Dust escapes under the side of a sweeper's brush chamber unless something soft closes the gap to the paving; that is this part's job. Its datum is a row of three M4 screws, 140 mm apart, in a steel plate. The plate ends 10 mm below the row, and the paving lies 70 mm below it. A steel strip, 22 mm high and centred on the row, clamps the part against the plate. Flaps at the front and rear of the chamber stand 339 mm apart, with the middle screw about central. The part drags over grit, stones and wet leaves from -10 to 50 °C in sun, and must be adjustable as it wears. Yearly need is 400, two to a machine.

It must bend over stones and survive weather, so I choose 4 mm EPDM sheet. For 400 flat pieces a year a steel-rule die is cheap and cuts outline and slots in one stroke.

The flap is 335 mm long and 90 mm high. It hangs 68 mm below the screws, which leaves 2 mm to the paving, so on level ground it doesn't rub all the time. About 58 mm hangs free below the steel plate and can fold back.

Wear is taken up in three upright slots, 4.5 mm wide with 8 mm of travel. Loosening the screws lets the flap down without taking it off.

The rubber reaches 22 mm above the screw row. When the flap is let down fully, 14 mm is left there, still more than the 11 mm that the clamp strip covers.

CAD program (CadQuery, mm):

```python
"""Side flap."""

import cadquery as cq

CLEAR = {3: 3.4, 4: 4.5, 5: 5.5, 6: 6.6, 8: 9, 10: 11, 12: 13.5}  # clearance holes, ISO 273
HOOD_X = 755
THROAT_X = 1090
FLAP_T, SIDE_FLAP_Z, SIDE_FLAP_SCREWS = 4, 70, (-140, 0, 140)
FLAP_WEAR = 8
FLAP_GAP = 2
SIDE_FLAP_L = THROAT_X - HOOD_X


def dust_flap(length, drop, screws):
    """It is let down in its slots as it wears."""
    # About the line of its screws; the flap ends drop under it
    low, high = -drop, FLAP_WEAR + 14
    slots = (
        cq.Workplane("XY")
        .pushPoints([(u, FLAP_WEAR / 2) for u in screws])
        .slot2D(FLAP_WEAR + CLEAR[4], CLEAR[4], 90)
        .extrude(FLAP_T)
    )
    return (
        cq.Workplane("XY")
        .box(length, high - low, FLAP_T, centered=(True, True, False))
        .edges("|Z")
        .fillet(3)
        .translate((0, (low + high) / 2, 0))
        .cut(slots)
    )


result = dust_flap(SIDE_FLAP_L, SIDE_FLAP_Z - FLAP_GAP, SIDE_FLAP_SCREWS)
```
